Protective earth conductor for a power track with 291 mm² phases; it needs at least half that section throughout. Origin: the centre of its blade, level with the phases' underside; y from mid-length; mm.

Both ends go into joint packs as a plain blade from z 0 to 37.5, 5 thick above z 3.5 and 2.5 thick below it, flush on the left, over at least the last 50 of a 1,370 length, in bare copper. Between them, plug blades slide up its left flank. They must touch it 5 before they touch the phases at z 0.

It is bonded to the aluminium housing by four M6 screws from below, at x 9.5 and y ±180 and ±540, against a face at z −3.5. The housing's pocket reaches x 17.2 there, and is 1,184 long. Above that face a wall stands at x 3.25. A cover lies at z −12, and the screw heads and 1.5 washers must clear it. We make 20,000 a year.

Contact must begin low on the left while the bolts sit to the right, so the section is a blade with a thinner tongue below it and a flange turned out at the foot. Half-hard drawn copper gives that in one profile.

The tongue is 2.5 thick and reaches z −6. A 1 mm bevel leads the plug blade in, so contact starts at −5. The flange is 19 wide and 2.5 thick, with 7 mm holes that let copper and aluminium grow differently. A washer and a 4 mm head below it end at −11.5, clear of the cover.

The foot is cropped to 1,150, so the pocket's last 17 at each end has no early contact. It leaves 110 of blade, only 2.5 thick below z 3.5: the thinnest place, 177 mm², 61% of a phase. The middle is tinned against the aluminium, and the blades are masked.

The model, in CadQuery:

```python
"""Earth bar. Its flange is cropped off at both ends, which leaves a plain blade for the joint pack."""

import cadquery as cq

LENGTH = 1200
EDGE_R = 0.5
PROJECTION = 85
BAR_L = LENGTH + 2 * PROJECTION
BAR_H = 37.5
END_BREAK = 0.4  # chamfer on the cut edges of the bars' ends
EARTH_X, EARTH_W, EARTH_R = -57, 5, 2
TONGUE_W, TONGUE_H = 2.5, 3.5
EARTH_LEAD, EARTH_BEVEL = 6, 1  # in the housing the tongue reaches below the phases, so earth makes first
FLANGE_W, FLANGE_L = 19, 1150  # and ends in a flange that is bolted to the housing
BOND_X, BOND_PITCH, BOND_HOLE = -47.5, 360, 7  # four bolts from below
BOND_YS = [(i - 1.5) * BOND_PITCH for i in range(4)]


def blade(width, radius):
    """A bar's outside, chamfered round both ends."""
    return (
        cq.Workplane("XY")
        .box(width, BAR_L, BAR_H, centered=(True, True, False))
        .edges("|Y and >Z")
        .fillet(radius)
        .faces("<Y or >Y")
        .edges()
        .chamfer(END_BREAK)
    )


def earth_profile():
    left, right = -EARTH_W / 2, EARTH_W / 2
    tongue, low = TONGUE_W - EARTH_W / 2, -EARTH_LEAD
    return (
        cq.Workplane("XZ")
        .polyline([
            (left, low + EARTH_BEVEL),
            (left + EARTH_BEVEL, low),
            (left + FLANGE_W, low),
            (left + FLANGE_W, low + TONGUE_W),
            (tongue, low + TONGUE_W),
            (tongue, TONGUE_H),
            (right, TONGUE_H),
            (right, BAR_H),
            (left, BAR_H),
        ])
        .close()
        .extrude(BAR_L / 2, both=True)
        .edges("|Y and >Z")
        .fillet(EARTH_R)
        .edges("|Y")
        .filter(lambda e: e.Center().z < BAR_H / 2)
        .fillet(EDGE_R)
    )


flange_zone = (
    cq.Workplane("XY")
    .box(2 * FLANGE_W, FLANGE_L, EARTH_LEAD, centered=(True, True, False))
    .translate((0, 0, -EARTH_LEAD))
)
bond_holes = (
    cq.Workplane("XY")
    .pushPoints([(BOND_X - EARTH_X, y) for y in BOND_YS])
    .circle(BOND_HOLE / 2)
    .extrude(-EARTH_LEAD)
)

result = (
    earth_profile()
    .intersect(blade(EARTH_W, EARTH_R).union(flange_zone))
    .cut(bond_holes)
)
```
